A gearmotor for a classroom robot needs its motor end closed. Distances are outward from the joint with the gear case; x runs from the output axis.

- The case rim is 40 × 20 mm, x = −10 to 30, with 1.3 mm walls. The cover must locate in it.
- The motor, at x = 20.5, has a rear boss 5 mm across that ends 1.0 mm out. The cover must hold the motor forward without touching its shaft, which ends 0.6 mm inside the boss.
- Solder tags and a capacitor reach 2.3 mm out.
- Two 1 mm wires leave side by side at the x = 30 end, and a tug must not reach the solder.
- Four 2.2 × 30 mm screws, heads 4.2 × 1.8 mm, at x = −7.2 and 27.2, y = ±7.2. They bite in pilot holes that start 20.2 mm inside the joint and are 8.5 mm deep.
- The space belongs to the opposite gearmotor from 10 mm out.
- 20,000 a year, indoors.

The cover is a shallow ABS tray, 5 mm deep with a 1.4 mm floor, which leaves 3.6 mm for tags and capacitor. It is moulded with the parting at its rim.

A 2.5 mm post rises from the floor to meet the motor's rear boss. The post stops at the boss's face and leaves the shaft free. That face lies 2.6 mm above the floor, and a post of just this length only touches it and does not clamp the motor: one that is 0.1 mm short is loose by as much. The post is therefore 2.8 mm long, so that the floor springs against the boss by 0.2 mm, and still by 0.1 mm with the short motor. This takes some 20 to 30 N, which the four screws hold easily.

The screw heads sit in open corner seats 2 mm deep, which sinks them by 0.2 mm. From there a 30 mm screw reaches 6.8 mm into its pilot hole and stops 1.7 mm short of the bottom.

For the wires, the end wall has a notch 2.3 mm wide and 0.8 mm deep. Against the flat rim of the case it squeezes the 1 mm wires by a fifth, which keeps them in place but does not stop a tug: 1.3 mm of smooth wall on soft insulation holds only a few newtons, and alone it lets the rest reach the solder. Each wire therefore gets a knot just inside the wall before the cover is closed, with a little slack between knot and solder, so that a tug ends at the wall. A knot is about 3 mm across, and the tray has 3.6 mm of depth there and 7 mm between the corner seats. Two spigots enter the case with 0.05 mm of play and locate the cover across it; along x the screws do, with 0.1 mm of play in their 2.4 mm holes.

The part in CadQuery (millimetres):

```python
"""End cover. The motor end of the case; z = 0 is its outer face, and the joint with the gear case is at z = 5."""

import math

import cadquery as cq

TAPPER_HEAD_D = 4.2
TAPPER_HOLE = 2.4
DRAFT = 1
COVE = 0.3
SIDES = (1, -1)
CASE_L, CASE_W, CASE_R, CASE_WALL, CASE_MID = 40, 20, 1.5, 1.3, 10
END_X = 5
CASE_X = 10
DECK_X = 30.2
DECK_T = 1.4
COVER_T = 1.4
CASE_SCREW_AT = (17.2, 7.2)
CASE_SEAT = 2
SPIGOT_L, SPIGOT_T, SPIGOT_H, SPIGOT_PLAY = 5, 1, 1, 0.05
LEAD_NOTCH = 2.3
LEAD_GRIP = 0.8
MODULE = 0.5
PINION_TEETH = 11
WHEEL_TEETH = 30
CENTRES = MODULE * (PINION_TEETH + WHEEL_TEETH) / 2
MOTOR_L = 18.6
MOTOR_BOSS_D = 5
MOTOR_BOSS_H = 1.2
MOTOR_X = DECK_X - DECK_T
POST_SQUEEZE = 0.2  # the floor springs by this much, so a motor 0.1 short is still clamped


def level(z):
    """A workplane at the height z, centred on the case."""
    return cq.Workplane("XY", origin=(CASE_MID, 0, z))


CASE_SCREWS = [(a * CASE_SCREW_AT[0], b * CASE_SCREW_AT[1]) for a in SIDES for b in SIDES]

height, pocket = CASE_X - END_X, TAPPER_HEAD_D / 2 + 0.2
corners = [(x + (pocket if x > 0 else -pocket), y + (pocket if y > 0 else -pocket)) for x, y in CASE_SCREWS]

outline = cq.Sketch().rect(CASE_L, CASE_W).vertices().fillet(CASE_R)
cover = level(height).placeSketch(outline).extrude(-height, taper=DRAFT)

# The hollow leaves a block round each screw, wider at the floor by the draft
depth = height - COVER_T
spread = depth * math.tan(math.radians(DRAFT))
block = 4 * pocket + 2 * CASE_WALL + 2 * spread
blocks = cq.Sketch().push(corners).rect(block, block).reset().vertices().fillet(pocket + CASE_WALL + spread)
hollow = (
    level(height)
    .rect(CASE_L - 2 * CASE_WALL, CASE_W - 2 * CASE_WALL)
    .extrude(-depth, taper=DRAFT)
    .cut(level(COVER_T).placeSketch(blocks).extrude(depth, taper=DRAFT))
    .faces("<Z")
    .edges()
    .fillet(COVE)
)
cover = cover.cut(hollow)

# Open corner seats for the screw heads
seats = level(0).pushPoints(corners).rect(4 * pocket, 4 * pocket).extrude(CASE_SEAT).edges("|Z").fillet(pocket)
cover = cover.cut(seats)
cover = cover.cut(level(0).pushPoints(CASE_SCREWS).circle(TAPPER_HOLE / 2).extrude(height))

# Spigots that enter the case, and a post that presses on the motor's rear boss
cover = cover.union(
    level(COVER_T)
    .rarray(1, CASE_W - 2 * CASE_WALL - SPIGOT_T / 2, 1, 2)
    .rect(2 * SPIGOT_L, 2 * SPIGOT_T)
    .extrude(depth, taper=DRAFT)
)
cover = cover.union(
    level(height)
    .rarray(1, CASE_W - 2 * (CASE_WALL + SPIGOT_PLAY) - SPIGOT_T, 1, 2)
    .rect(1.8 * SPIGOT_L, SPIGOT_T)
    .extrude(SPIGOT_H)
)
cover = cover.union(
    cq.Workplane("XY", origin=(2 * CENTRES, 0, COVER_T))
    .circle(MOTOR_BOSS_D / 4)
    .extrude(MOTOR_X - MOTOR_L - MOTOR_BOSS_H - END_X - COVER_T + POST_SQUEEZE)
)

# The notch that keeps the two wires in place; a knot in each, just inside the wall, takes a tug
cover = cover.cut(level(height).center(CASE_L / 2, 0).rect(4 * CASE_WALL, LEAD_NOTCH).extrude(-LEAD_GRIP))

result = cover
```
